If a pool cleaner's hose is caught, its steering drive has to slip instead of breaking. Design the part between the driving gear and the hose spigot. It should carry 0.25 N·m without slipping and give at about 0.45 N·m, either way round.

Heights are from the gear's floor.
- Gear: a skirt with a 37 mm bore stands round the space, 8.6 mm high. It has 12 round notches, 1.5 mm in radius and 0.55 mm deep.
- Spigot: a tail 26.8 mm across with 12 splines, each 3.4 mm wide, out to 30.3 mm. They start in points at 0.4 mm and are full from 3 mm up.
- A fixed face closes the space at 9.2 mm.

The spigot is pushed in last, unseen and at any angle. The space is flooded with pool water, without grease. We build 30,000 a year.

One springy ring can be both clutch and coupling, so no separate spring is needed. Acetal takes repeated bending and slides without grease, and injection moulding makes the ring complete.

The ring is 35.2 mm across, 1.6 mm thick and 9 mm high. Two opposite noses press into the gear's notches with 0.25 mm of preload. To slip, each nose must come in 0.8 mm. The ring has 0.85 mm of room over the splines for that, a thin margin. The strain is about 2.13 × 1.6 × 0.8/16.8² = 1%, which acetal bears repeatedly. The slip torque depends on friction and has to be tested.

Two lugs, a quarter turn from the noses, reach inward between the splines. There the ring bulges outward when it slips, and the lugs are long enough to stay engaged. They are 3.7 mm wide and pointed at both ends, so a spline that meets one slides off to the side and the spigot drops in.

CAD program (CadQuery, mm):

```python
"""Clutch ring. A spring ring: two lugs drive the spigot, and two noses between them press into the crown gear's notches.

It is drawn unsprung, its noses standing into the crown gear by the preload"""

import math
import cadquery as cq

LEAST_DRAFT = 0.6
PLAY = 0.2  # between moulded pieces
CLUTCH_H = 9
CLUTCH_R = 17.6
CLUTCH_T = 1.6
SKIRT_R = 18.5
NOSES = 2
NOSE_R = 1.5
DETENT_DEPTH = 0.55
PRELOAD = 0.25
LUG_W = 3.7
POINT_L = 2.6
TAIL_R = 13.4


def tan(angle):
    return math.tan(math.radians(angle))


def lean(height, angle=LEAST_DRAFT):
    """How far a drafted wall leans over its height."""
    return abs(height) * tan(angle)


nose, middle = NOSE_R - 0.05, CLUTCH_H / 2
flank = [(LUG_W / 2 - lean(middle), POINT_L - middle), (LUG_W / 2, 0), (LUG_W / 2 - lean(middle), middle - POINT_L)]
lug = (
    cq.Workplane("YZ", origin=(TAIL_R + 2 * PLAY, 0, middle))
    .polyline([(0, -middle), *flank, (0, middle), *[(-y, z) for y, z in reversed(flank)]])
    .close()
    .extrude(CLUTCH_R - CLUTCH_T / 2 - TAIL_R - 2 * PLAY)
)

noses = (
    cq.Workplane("XY", origin=(0, 0, middle))
    .polarArray(SKIRT_R + DETENT_DEPTH + PRELOAD - nose, 0, 360, NOSES)
    .circle(nose)
    .extrude(middle, both=True, taper=LEAST_DRAFT)
)
inner = CLUTCH_R - CLUTCH_T
ring = (
    cq.Workplane("XZ")
    .polyline([
        (inner + lean(middle), 0),
        (CLUTCH_R - lean(middle), 0),
        (CLUTCH_R, middle),
        (CLUTCH_R - lean(middle), CLUTCH_H),
        (inner + lean(middle), CLUTCH_H),
        (inner, middle),
    ])
    .close()
    .revolve(360, (0, 0), (0, 1))
    .union(noses)
)
for i in range(NOSES):
    ring = ring.union(lug.rotate((0, 0, 0), (0, 0, 1), (180 + 360 * i) / NOSES))

result = ring
```
